- Needed: 1,500 a year, one for each table clamp.
- Job: presses on the underside of a wooden table and stands still while the clamp screw turns in it.
- Datum: the lower end of the screw's tip. The tip is 4.7 mm across and 3 mm long, and its upper end pushes on the pad. Below it the screw has a neck 3.6 mm across and 2 mm long, then M6 thread.
- The pad goes on last, when the screw is already in the clamp, and must stay on for good.
- Thrust: 600 N as a rule, 1,300 N at most.
- Room: the clamp's spine is 26.5 mm from the screw's axis. With the thickest table, 18.5 mm of height is left for the pad.
- Indoors, sometimes damp.

The table's surface sets the diameter. A 19 mm face with a 0.5 mm chamfer has 254 mm², so 1,300 N presses with 5 MPa and the usual 600 N with 2.4 MPa. Soft wood may still show a mark at full torque.

A socket 4.9 mm across and 3 mm deep takes the tip with 0.1 mm of clearance all round, and 3 mm of metal above it carries the thrust. From a 10 mm hub the underside slopes out to a rim 2 mm thick.

To keep the pad on, a skirt 1.5 mm high and 1.1 mm thick is crimped inward by 0.45 mm. Its mouth is then 4.0 mm: smaller than the tip, yet clear of the neck. The skirt hangs below the hub, where dies can close on it from the sides. Mild steel S235 folds there without cracking. The pad is turned and drilled from bar and zinc plated.

The model, in FreeCAD:

```python
"""Pad."""

import FreeCAD as App
import Part
from FreeCAD import Vector

EDGE = 0.5
TIP_D = 4.7
TIP_L = 3
TIP_PLAY = 0.2
PAD_D, PAD_H, PAD_RIM, PAD_HUB_D = 19, 6, 2, 10
SKIRT_H, SKIRT_T, CRIMP = 1.5, 1.1, 0.45  # the pad's skirt is crimped under that tip from the sides

crimp = CRIMP

socket = (TIP_D + TIP_PLAY) / 2
profile = [
    (0, PAD_H), (0, TIP_L), (socket, TIP_L), (socket, 0), (socket - crimp, -SKIRT_H), (socket + SKIRT_T - crimp, -SKIRT_H),
    (socket + SKIRT_T, 0), (PAD_HUB_D / 2, 0), (PAD_D / 2, PAD_H - PAD_RIM), (PAD_D / 2, PAD_H - EDGE),
    (PAD_D / 2 - EDGE, PAD_H), (0, PAD_H),
]
wire = Part.makePolygon([Vector(x, 0, z) for x, z in profile])
pad = Part.Face(wire).revolve(Vector(0, 0, 0), Vector(0, 0, 1), 360)

result = pad
Part.show(result)
```
